A small drone's anticlockwise rotors need blades that swing out by themselves, fold away for packing and survive hitting furniture; each craft has four of this hand, so 400,000 a year. A blade hangs on a 3.4 mm pin, 6.1 mm from the rotor's axis, in a gap 2 mm high, gives 0.15 N of lift at about 5,400 rpm and turns at up to 6,670. The next rotor's axis is 137.5 mm away with blades of the same length, which turn 28.3 mm higher or lower, and the flat top of the motor pod lies 3.4 mm below the middle of the gap and reaches 13.5 mm from the rotor's axis, its rounded edge 15.5 mm.

Hitting furniture decides the material: polypropylene bends and comes back where a stiffer plastic would crack, and it runs well on a plain pin. Its low weight also keeps down the pull on that pin, about 0.55 g × 30 mm × (698 rad/s)² = 8 N at top speed. Across the bore, 3.2 × 1.85 mm of root carries that at 1.4 MPa.

The tip is 60 mm from the pin, which makes a 132 mm rotor and leaves about 5.5 mm to the next one, seen from above. The root is a disc 6.8 mm across and 1.85 mm thick with a 3.6 mm bore, loose in the gap so that spinning can throw the blade out.

Near the root the blade stays almost flat, so its trailing edge clears the pod. Beyond that it twists to about 17° at mid-length and eases to about 14° toward the tip. The chord is widest, 13.3 mm, at 13 mm from the pin, and the thickness falls from 1.6 to 0.8 mm.

The model, in build123d:

```python
"""Blade A."""

import functools
import math
from build123d import *

DRAFT = math.tan(math.radians(0.6))
CORNER_R = 0.5  # for corners moved inward by more than 0.8, of which a blade has none
SIDES = (1, -1)
BLADE_PIN_D = 3.4
BLADE_ROOT_R = 3.4
BLADE_ROOT_T = 1.85
BLADE_PAD = (8.0, 2.6)
BLADE_ROWS = [
    (1, 3.0, -3.0, 0.0, 0.0, 0.0, 1.6),
    (4, 3.9, -3.7, 0.0, 0.0, 0.0, 1.6),
    (8, 6.0, -5.6, 0.2, -1.3, 0.2, 1.35),
    (13, 6.9, -6.4, 0.4, -2.65, 0.55, 1.15),
    (19, 6.6, -6.2, 0.2, -3.55, 0.7, 1.05),
    (34, 5.3, -5.2, -0.9, -4.2, 0.6, 0.95),
    (61, 3.0, -3.6, -2.9, -4.6, 0.25, 0.8),
]
BLADE_TIP = [(-5, -9), (53, -9), (57.6, -2.8, 5), (60.0, 2.2, 1.4), (52, 9), (-5, 9)]


def outline(points, z=0.0, inset=0.0):
    """A closed wire through corners (x, y, radius), listed anticlockwise and moved inward by inset."""
    spots, corners = [Vector(p[0], p[1], z) for p in points], []
    for k, spot in enumerate(spots):
        a, b = (spot - spots[k - 1]).normalized(), (spots[(k + 1) % len(spots)] - spot).normalized()
        turn = math.atan2(a.cross(b).Z, a.dot(b))
        inward = Vector(-a.Y - b.Y, a.X + b.X).normalized()
        spot += inward * (inset / math.cos(turn / 2))
        if len(points[k]) > 2:
            r = max(points[k][2] - math.copysign(1, turn) * inset, CORNER_R + 0.1 if inset > 0.8 else 0.25)
            reach, bulge = r * math.tan(abs(turn) / 2), math.copysign(r / math.cos(turn / 2) - r, turn)
            corners.append((spot - a * reach, spot + inward * bulge, spot + b * reach))
        else:
            corners.append((spot,))
    edges = []
    for corner, following in zip(corners, corners[1:] + corners[:1]):
        edges += [Edge.make_three_point_arc(*corner)] if len(corner) == 3 else []
        edges.append(Edge.make_line(corner[-1], following[0]))
    return Wire(edges)


def prism(points, z0, z1, inset=0.0, draft=DRAFT):
    """A plan that has its size at z1 and widens toward its root at z0."""
    return Solid.make_loft([outline(points, z0, inset - abs(z1 - z0) * draft), outline(points, z1, inset)], ruled=True)


def oblong(x0, x1, y0, y1, r=0.0):
    (x0, x1), (y0, y1) = sorted((x0, x1)), sorted((y0, y1))
    return [(x, y, r) if r else (x, y) for x, y in ((x0, y0), (x1, y0), (x1, y1), (x0, y1))]


def block(x0, x1, y0, y1, z0, z1, r=0.0, draft=DRAFT):
    """A rib, pad or pocket: its size at z1, drafted toward its root or mouth at z0."""
    return prism(oblong(x0, x1, y0, y1, r), z0, z1, draft=draft)


def blade_rows(count=31):
    """The blade's sections at even steps, on curves that never overshoot the rows."""
    steps = [b[0] - a[0] for a, b in zip(BLADE_ROWS, BLADE_ROWS[1:])]
    rates = [[(v - u) / h for u, v in zip(a, b)] for a, b, h in zip(BLADE_ROWS, BLADE_ROWS[1:], steps)]
    slopes = [rates[0], *([2 * p * q / (p + q) if p * q > 0 else 0 for p, q in zip(a, b)] for a, b in zip(rates, rates[1:])), rates[-1]]
    for i in range(count):
        x = BLADE_ROWS[0][0] + i * sum(steps) / (count - 1)
        k = max(k for k in range(len(steps)) if BLADE_ROWS[k][0] <= x)
        t, h = (x - BLADE_ROWS[k][0]) / steps[k], steps[k]
        yield [(1 + 2 * t) * (1 - t) ** 2 * a + t * (1 - t) ** 2 * h * p + t * t * (3 - 2 * t) * b + t * t * (t - 1) * h * q for a, b, p, q in zip(*BLADE_ROWS[k:k + 2], *slopes[k:k + 2])]


def blade_line(row, lift=0.0, land=0.0):
    """Trailing edge, middle and leading edge of a blade's camber line, or of a face lift above it."""
    x, lead, trail, lead_z, trail_z, camber, _ = row
    return [Vector(x, trail, trail_z + land), Vector(x, (lead + trail) / 2, (lead_z + trail_z) / 2 + camber + lift), Vector(x, lead, lead_z + land)]


@functools.cache
def make_blade_a():
    """Turns anticlockwise seen from above: X along it from its pin, the leading edge toward +Y."""
    sections = []
    for row in blade_rows():
        upper, lower = (blade_line(row, side * row[6] / 2, side * max(row[6] - 0.3, 0.7) / 2) for side in SIDES)
        sections.append(Wire([Edge.make_spline(upper), Edge.make_line(upper[2], lower[2]), Edge.make_spline(lower[::-1]), Edge.make_line(lower[0], upper[0])]))
    with BuildPart() as blade:
        add(Solid.make_loft(sections))
        add(prism(BLADE_TIP, -7, 4, draft=0), mode=Mode.INTERSECT)
        Cylinder(BLADE_ROOT_R, BLADE_ROOT_T)
        add(block(-1, BLADE_PAD[0], -BLADE_PAD[1], BLADE_PAD[1], -0.3, BLADE_ROOT_T / 2, 2))
        Hole(BLADE_PIN_D / 2 + 0.1)
    return blade.part


result = make_blade_a()
```
